Chips and coolant must be kept off the backs of six electrical sockets on a router, one of which carries 220 V, and off two earth studs beside them. The sockets sit in an upright wall, 36 mm high, at the outer edge of a flat tray. From the tray's inner edge and the machine's middle, the wall's outer face is 222 mm out, the sockets stand 85 to 221 mm to the front and reach 22 mm inward, and the studs are 151 mm out, 86 and 126 mm to the front. The tray ends 246 mm to the front, its wall 238 mm. It has two 5.5 mm holes, 86 mm out, 96 and 196 mm to the front, for screws from below. Cables come in from the rear, where hose unions start about 40 mm in front of the middle. A ball screw runs along the tray, and its nut's housing passes 9 mm above the floor, 55 to 100 mm out. The cover must come off for service; 300 a year.

The tray's wall already closes one side, so the hood needs only a roof, an inner side wall and a front flap. Its rear stays open for the cables. I fold it from 3 mm 5052-H32 sheet.

The roof is 119 mm wide and reaches the wall's outer face, 0.5 mm above its top edge, so it covers the joint without having to fit it. It ends 66 mm in front of the middle, past the last socket and clear of the hose unions. The front flap stops 3 mm above the tray's floor. The front corners aren't closed. At the inner one the bends leave an 8 mm square hole in the roof, but what drips in lands on the tray's floor, 89 mm from the nearest socket; at the outer one a 5 mm slit beside the wall's end faces away from the cutter.

At the foot of the side wall a 26 mm flange turns inward, away from the sockets, with two pressed-in M5 nuts over the tray's holes. Two screws from below then release the hood, and no screw hole opens the roof to coolant. The ball nut's housing passes over this flange and 3 mm from the side wall. The screws are therefore M5 x 10 and no longer: through a 0.6 mm washer and the 3 mm tray they end 6.4 mm above the floor, 2.6 mm under the housing. The ball screw lies over the flange too, so the hood slides off to the front. It is short enough to tumble, and then it is anodised. The nuts are pressed in after that, so that they bite into bare metal: with 220 V under it the hood must be earthed, and toothed washers under the screws' heads join it to the earthed tray.

The model, in build123d:

```python
"""Socket hood. Keeps chips and coolant off the sockets' backs and the earth studs. Its top is at z = 0, 39.5 above the tray's floor, and its side wall at x = 0, 103 out from the tray's inner edge; y runs to the rear from the machine's middle."""

from build123d import *

CLINCH_HOLE = 6.4  # self-clinching nut M5
SHEET, BEND_RADIUS, SHEET_CORNER = 3, 4, 4
Y_TRAY = (-246, 454)
Y_TRAY_WIDTH = 222
Y_TRAY_WALL = 36
BEND_RELIEF = SHEET + BEND_RADIUS + 1  # a bend stops so far short of the flange across it
HOOD_X, HOOD_END, HOOD_FOOT, HOOD_GAP, HOOD_SCREWS, HOOD_SCREW_OUT, HOOD_FLAP_FROM = 103, -66, 26, 0.5, (-196, -96), 17, 8
X, Y, Z = Vector(1, 0, 0), Vector(0, 1, 0), Vector(0, 0, 1)
HANGING = (Align.CENTER, Align.CENTER, Align.MAX)


def at(point, out=Z, along=None):
    return Plane(point, x_dir=along or (Y if abs(out.X) > 0.9 else X), z_dir=out).location


def under(points, z=0):
    return [at((x, y, z), -Z) for x, y in points]


HOOD_HEIGHT = Y_TRAY_WALL + HOOD_GAP + SHEET
HOOD_NUTS = [(-HOOD_SCREW_OUT, y) for y in HOOD_SCREWS]


def drill(places, d, depth):
    with Locations(*places):
        Cylinder(d / 2, depth, align=HANGING, mode=Mode.SUBTRACT)


def folded(path, thick=SHEET, radius=BEND_RADIUS):
    """The section of a sheet along its middle line, with round bends."""
    with BuildSketch() as sketch:
        with BuildLine():
            FilletPolyline(*path, radius=radius + thick / 2)
        trace(line_width=thick)
    return sketch.sketch


def round_corners(part, thick=SHEET, where=lambda middle: True):
    """The corners of the blank."""
    fillet(part.edges().filter_by(GeomType.LINE).filter_by(lambda edge: abs(edge.length - thick) < 0.001 and where(edge.center())), SHEET_CORNER)


t, front, width = SHEET / 2, Y_TRAY[0], Y_TRAY_WIDTH - HOOD_X
roof = folded([(-HOOD_FOOT, t - HOOD_HEIGHT), (t, t - HOOD_HEIGHT), (t, -t), (width, -t)])
flap = folded([(front + t, SHEET - HOOD_HEIGHT), (front + t, -t), (front + BEND_RELIEF, -t)])
with BuildPart() as part:
    extrude(Plane.XZ.offset(-front - BEND_RELIEF) * roof, HOOD_END - front - BEND_RELIEF, dir=Y)
    extrude(Plane.YZ.offset(HOOD_FLAP_FROM) * flap, width - HOOD_FLAP_FROM, dir=X)
    round_corners(part, where=lambda middle: middle.Z < SHEET + 1 - HOOD_HEIGHT or middle.Y > HOOD_END - 1)
    drill(under(HOOD_NUTS, -HOOD_HEIGHT), CLINCH_HOLE, SHEET)

result = part.part
```
